Four uprights carry the top rails of a tracked carrier where its two cross tubes pass through the hull, which makes 96 a year. Each stands on a 70 mm square cross tube and reaches the underside of a 70 mm wide top rail 300 mm above it, welded at both ends. On the outer face, 72 mm above the foot, an ST4.8 tapping screw holds the side panel. On the front pair a shelf support is welded to the inner face between 200 and 230 mm.

The deck above carries 300 kg. Assume that one post takes all of it, 2.95 kN, and on a 20 degree slope 1.0 kN of that sideways at the top.

Sideways load governs here: 1.0 kN at 300 mm is 300 N m at the foot. A 70 × 70 × 3 mm tube has 17 cm³, so it sees 18 MPa, and the direct load adds less than 4. The 6063-T6 tube is ample.

The 70 mm width matches the cross tube below and the rail above. These two run at right angles, so at each end one pair of the post's walls stands in line with side walls: the front and rear walls at the foot, the inner and outer walls at the top. Load passes from one pair to the other through the post's corners. The 3 mm wall also holds the panel screw in a 3.8 mm pilot.

The post is sawn square to 300 mm and has only that one hole. Turned half round, the same piece serves the other side.

The part in CadQuery (millimetres):

```python
"""Mid post."""

import cadquery as cq

HULL_TOP = 650
HULL_BOTTOM = 180
TUBE, RAIL_H, TUBE_R = 70, 50, 3
WALL = 3
CROSS_Z0 = HULL_BOTTOM + RAIL_H
CROSS_Z1, POST_TOP = CROSS_Z0 + TUBE, HULL_TOP - RAIL_H
PILOT = 3.8
SIDE_POST_Z = 372

length = POST_TOP - CROSS_Z1

tube = (
    cq.Workplane("XY")
    .box(TUBE, TUBE, length, centered=(True, True, False))
    .edges("|Z")
    .fillet(TUBE_R)
    .faces(">Z")
    .workplane(origin=(0, 0, length))
    .rect(TUBE - 2 * WALL, TUBE - 2 * WALL)
    .cutThruAll()
)

pilot_hole = (
    cq.Workplane("XZ", origin=(0, -TUBE / 2, SIDE_POST_Z - CROSS_Z1))
    .circle(PILOT / 2)
    .extrude(-(WALL + 1))
)

result = tube.cut(pilot_hole)
```
